Cables pass through the middle of a robot's swivel joint, and this part keeps the joint's grease away from them. It stands still while the head turns round it at up to 28 rpm. Heights count from the reducer's fixed face. Below that face the base has a 90 mm bore, 18 mm deep, with a 3 mm guide flange on its floor. Above, the part passes the reducer's 72 mm bore and then a 74 mm sleeve that spins. A 70 mm lip seal in the head sits from 128 to 138 mm up. An O-ring of 76 mm bore and 2 mm cord, 1.6 mm deep in the reducer's face, presses downward. The harness is 35 mm thick and twists half a turn each way. Build 400 a year.

The seal sets the outside at 70 mm, which leaves 1 mm all round in the reducer's bore and 2 mm in the spinning sleeve. A 3 mm wall gives a 64 mm bore, so the 35 mm harness can twist freely.

At the foot a 90 mm flange, 14.9 mm thick, fills the bore above the guide. It stops 0.1 mm short of the reducer's face, so the reducer seats on the base and not on the tube. The O-ring stands 0.4 mm out of its groove; it closes that gap and holds the tube down.

The tube ends 137 mm up, beyond the seal's lip. Its top 4 mm are a cone from 70 down to 66 mm, which leads the lip on as the head comes down. A 1 mm chamfer would leave a 68 mm mouth where a 70 mm seal needs 66 mm, and the lip could fold under. A 2 mm radius rounds the cone's start, so that no edge cuts the lip. Below it the track keeps its full 70 mm up to 132.5 mm, and the lip runs at about 131 mm. The bore's chamfer at that end is only 0.5 mm, because 1 mm would leave a knife edge. C45 hollow bar is turned, and the seal's track is induction-hardened to at least 45 HRC and then ground. At 28 rpm the lip rubs at only 0.1 m/s, but it rubs on the same line for years, and would wear a leaking groove into soft steel.

The model, in CadQuery:

```python
"""Cable tube."""

import cadquery as cq

FIT = 0.04  # taken off a shaft or spigot that slides into its bore
LEAD = 0.5  # lead-in chamfer

SWIVEL_SEAT = 175  # the swivel reducer's output face
TUBE_D, TUBE_BORE, TUBE_FLANGE, TUBE_RIM = 70, 64, 90, 15  # the cable tube
HEAD_ROOF = 303
SHAFT_SEAL = (TUBE_D, 90, 10)
TUBE_TOP = HEAD_ROOF + SHAFT_SEAL[2] - 1 - SWIVEL_SEAT
TUBE_MOUTH, TUBE_CONE, CONE_START = 66, 4, 2  # the cone that leads the seal's lip on: its small end, its length, and the radius that rounds its start

flange_r = (TUBE_FLANGE - FIT) / 2
bore_r = TUBE_BORE / 2

# The bore's chamfer is smaller at the cone's end, so that no knife edge is left
tube = (
    cq.Workplane("XZ")
    .polyline([
        (flange_r - 1, -TUBE_RIM),
        (flange_r, -TUBE_RIM + 1),
        (flange_r, -0.1),
        (TUBE_D / 2, -0.1),
        (TUBE_D / 2, TUBE_TOP - TUBE_CONE),
        (TUBE_MOUTH / 2, TUBE_TOP),
        (bore_r + LEAD, TUBE_TOP),
        (bore_r, TUBE_TOP - LEAD),
        (bore_r, -TUBE_RIM + 1),
        (bore_r + 1, -TUBE_RIM),
    ])
    .close()
    .revolve(360, (0, 0), (0, 1))
    .edges(cq.selectors.NearestToPointSelector((0, 0, TUBE_TOP - TUBE_CONE)))
    .fillet(CONE_START)
)

result = tube
```
